After the leads have been threaded through a drone gimbal's hollow yoke, the access opening in its top has to be closed against dust and snagging, and opened again for repairs. The opening is 9 x 20 mm, in a flat face 21 mm wide and 44 mm long, with an M3 thread 16 mm from its centre at each end; the screws are M3 x 6 and the threads run right through the 3 mm wall. The opening lies midway along the face but not across it: its centre is 9 mm from one long edge, and on the other side a round hub rises from the face 11 mm from that centre. It carries no load beyond a pressing thumb, and 150 are wanted a year.

Nothing here needs more than a flat lid, so it is routed from 2 mm carbon sheet. That thickness also suits the screws: 6 mm less 2 mm leaves 4 mm, which fills the 3 mm of thread and stands only 1 mm into the hollow.

The lid is 17 x 42 mm. It overlaps the opening by 4 mm along each side, enough to keep coarse dust out without a gasket, and it stays inside the flat face all round, though by only 0.5 mm at the nearer long edge; on the other side it clears the hub by 2.5 mm. At the ends it runs 5 mm past the screw centres, which leaves 3.4 mm of laminate outside each 3.2 mm hole. The corners are rounded to 3 mm so that they don't catch on leads or sleeves. With only two screws, the hatch comes off quickly.

The part in build123d (millimetres):

```python
"""Yoke hatch. Closes the opening through which the leads are turned into the roll spindle."""

from build123d import *

CLEAR = {2.5: 2.7, 3: 3.2, 4: 4.3, 5: 5.3}
PLATE_T = 2
HATCH = (17, 42)
HATCH_SCREW_Y = 16


def pairs(points):
    """The points and their mirror images across y = 0."""
    return [(x, s * y) for x, y in points for s in ((1, -1) if y else (1,))]


def holes(points, d):
    with Locations(*points):
        Circle(d / 2, mode=Mode.SUBTRACT)


with BuildPart() as part:
    with BuildSketch():
        RectangleRounded(*HATCH, 3)
        holes(pairs([(0, HATCH_SCREW_Y)]), CLEAR[3])
    extrude(amount=PLATE_T)

result = part.part
```
